A screw's load brake has a centre hub with a drum 32 mm across, pinned to a 12 mm shaft. On each side of it stands a hub that the shaft can turn in. Design that side hub: two per actuator, 40,000 a year.

One wrap spring of flat wire, 31.4 mm inside when free and 2.1 mm deep, grips all three drums and covers 8 mm of each side hub. It must wind on easily and not creep off the end. Between centre hub and side hub runs a needle thrust bearing, 26 mm across and 4 mm thick. The side hub's far face presses on a friction disc, 12.5 mm inside and 26 mm outside. The thrust is 1.7 kN while slipping and 18 kN at rest, when the spring passes 28.6 Nm. Everything sits in a 38 mm bore.

Spring and disc both rub on this hub, so it is sintered steel, hardened and then ground on drum and disc face.

The drum is 32 mm across like its neighbour's, so the spring grips both alike, with 0.6 mm of interference on the diameter. Its first 0.5 mm starts at 31.3 mm, just under the spring's free bore, so the coils can be twisted on. At the far end a flange, 34.5 mm across and 1 mm thick, keeps the spring from creeping off and still clears the 38 mm bore.

The needle bearing sinks 3.8 mm into a 26.5 mm counterbore. That leaves only 0.2 mm between the drums for the wire to bridge, and shortens the brake. Behind the bearing, 5.2 mm of solid steel takes the thrust straight to the disc. The 12.2 mm bore runs free on the shaft, and the whole hub is 9 mm long.

CAD program (CadQuery, mm):

```python
"""Outer hub. The spring winds on over its lead-in, and stays between the two hubs' flanges."""

import cadquery as cq

JOURNAL = 12
OUTER_HUB = 9
HUB_GAP = 0.2
NEEDLE = 4
DRUM_D = 32
DRUM_LEAD = (31.3, 0.5)
HUB_FLANGE = (34.5, 1)
NEEDLE_D = 26


def turned(profile):
    """A profile of (diameter, z), revolved."""
    return (
        cq.Workplane("XZ")
        .polyline([(d / 2, z) for d, z in profile])
        .close()
        .revolve(360, (0, 0, 0), (0, 1, 0))
    )


(lead_d, lead), (flange_d, flange), bore = DRUM_LEAD, HUB_FLANGE, JOURNAL + 0.2

part = turned([(bore, 0), (lead_d, 0), (DRUM_D, lead), (DRUM_D, OUTER_HUB - flange), (flange_d, OUTER_HUB - flange),
               (flange_d, OUTER_HUB), (bore, OUTER_HUB)])
needle_recess = cq.Workplane("XY").circle((NEEDLE_D + 0.5) / 2).extrude(NEEDLE - HUB_GAP)

result = part.cut(needle_recess)
```
